Six C cells lie in two rows of three, 28 mm apart, in the underside of a dog toy, and this door closes them in so that neither child nor dog gets at them without a tool. From the bay's centre, the recess in the 2.2 mm floor is 168.5 mm long and runs from 45 mm behind to 30.5 mm ahead, with a tongue 72.5 mm wide on to 45 mm ahead; behind its rear edge are two windows 12.6 mm wide, 55 mm to either side, that open above the floor, and 36 mm ahead sits an M3 thread whose mouth lies 4.6 mm above the floor's underside, at the top of a round recess 11 mm wide. The cells weigh 4 N in all and may rest on the door whenever the toy is carried, and nothing may stand below the floor; 50,000 a year.

One thread in front and two windows behind suggest a door that hooks in and then swings shut. It is moulded in ABS, 1.8 mm thick, and clears the recess by 0.25 mm all round.

Two tabs, 12 mm wide, reach 3.2 mm past the rear edge and lie over the floor with 0.25 mm of play, so the door can tilt in. In front, a cup rises to the thread's mouth. It takes the pan head of an M3 x 8 screw in a recess 2.2 mm deep. The head is 2.4 mm high, so it stands 0.2 mm out of the plate but stays 0.2 mm inside the floor.

A rib 1.5 mm thick and 5 mm high runs for 150 mm between the rows, below the cells' closest point, and stiffens the plate lengthwise. From tabs to screw the plate spans 81 mm; the cells' 4 N bends a 100 mm wide strip of it at only about 1.5 MPa.

The tabs' play sets the plate's thickness. Under the cells the rear edge sinks by those 0.25 mm, so a plate 2.1 mm thick, with its underside only 0.1 mm above the floor's, would stand 0.15 mm below the floor there. At 1.8 mm the underside lies 0.4 mm above the floor's, and the rear edge stays 0.15 mm inside. The thinner strip also sags more: held flat by the screw in front and resting on the tabs behind, with the 4 N midway and ABS at 2200 MPa, it gives 0.19 mm, and there it sinks another 0.09 mm with the rear edge. Of the 0.4 mm between the plate and the floor's underside that leaves 0.12 mm, which a warped moulding can use up, so the first doors must be measured with the cells in, at the front corners too: they lie 84 mm to either side of the screw, where nothing holds them up, and can sag more than the strip.

The part in build123d (millimetres):

```python
"""Battery door, as it lies in the toy: the bay's centre is at x = 0, y = -66, the floor's underside at z = 5, and -y is ahead."""

import math
from functools import cache
from build123d import *

FOOT_H = 5
FLOOR_WALL = 2.2
WALL = 2
BAY_Y = -66
BAY_L = 162
BAY_W = 54.6
FINGER = (20, 15.5)
DOOR_LEDGE, DOOR_HINGE, DOOR_TAB_X, DOOR_TAB_W, DOOR_SCREW_Y = 3, FINGER[1] + 2, 55, 12, -102
DOOR_EAR = 72
DOOR_TAB_PLAY = 0.25
DOOR_RISE = 0.4  # the plate's underside above the floor's: the rear edge sinks by the tabs' play
FLOOR = FOOT_H + FLOOR_WALL
CLEAR = 3.2
LOW = (Align.CENTER, Align.CENTER, Align.MIN)


def tan(degrees):
    return math.tan(math.radians(degrees))


def pillar(d, start, end, draft=1, mode=Mode.ADD):
    """At each current place, a round of diameter d at height start that widens by its draft toward height end."""
    sizes = [d / 2, d / 2 + abs(end - start) * tan(draft)][::1 if end > start else -1]
    with Locations((0, 0, min(start, end))):
        if draft:
            Cone(*sizes, abs(end - start), align=LOW, mode=mode)
        else:
            Cylinder(d / 2, abs(end - start), align=LOW, mode=mode)


def block(length, width, start, end, draft=0.6, corner=0, mode=Mode.ADD):
    """At each current place, a block of that length and width at height start that narrows by its draft toward height end."""
    less, ends = abs(end - start) * tan(draft), []
    for z, off in ((start, 0), (end, less)):
        outline = Wire.make_rect(length - 2 * off, width - 2 * off, Plane.XY.offset(z))
        ends.append(outline.fillet_2d(corner - off, outline.vertices()) if corner else outline)
    add(Solid.make_loft(ends, ruled=True), mode=mode)


def door_outline(larger):
    with BuildSketch() as outline:
        with Locations((0, BAY_Y + (DOOR_HINGE - DOOR_LEDGE) / 2)):
            RectangleRounded(BAY_L + 2 * (DOOR_LEDGE + larger), BAY_W + DOOR_LEDGE + DOOR_HINGE + 2 * larger, 4 + larger)
        with Locations((0, DOOR_FRONT - larger)):
            RectangleRounded(DOOR_EAR + 2 * larger, BAY_W, 6 + larger, align=(Align.CENTER, Align.MIN))
    return outline.sketch


DOOR_FRONT, DOOR_BACK = (BAY_Y + side * (BAY_W / 2 + DOOR_HINGE) for side in (-1, 1))
DOOR_CUP = FLOOR + 2.4


@cache
def make_battery_door():
    with BuildPart() as door:
        extrude(Plane.XY.offset(FOOT_H + DOOR_RISE) * door_outline(0), FLOOR_WALL - DOOR_RISE)
        with Locations((0, BAY_Y)):
            block(BAY_L - 12, 1.5, FLOOR, FLOOR + 5)  # rib between the rows
        with Locations((0, DOOR_SCREW_Y)):
            pillar(10.5, DOOR_CUP, FOOT_H + DOOR_RISE)
            pillar(6.5, DOOR_CUP - WALL, FOOT_H, mode=Mode.SUBTRACT)
            pillar(CLEAR, DOOR_CUP, FLOOR, 0, Mode.SUBTRACT)
        with BuildSketch(Plane.YZ):
            with Locations((DOOR_BACK, FLOOR)):
                Polygon((-2.3, 0), (0, 0), (0, DOOR_TAB_PLAY), (3.2, DOOR_TAB_PLAY), (3.2, 1.3), (2, 2.1), (-2.3, 2.1), align=None)
        tab = extrude(amount=DOOR_TAB_W / 2, both=True, mode=Mode.PRIVATE)
        with Locations((-DOOR_TAB_X, 0), (DOOR_TAB_X, 0)):
            add(tab)
    return door.part


result = make_battery_door()
```
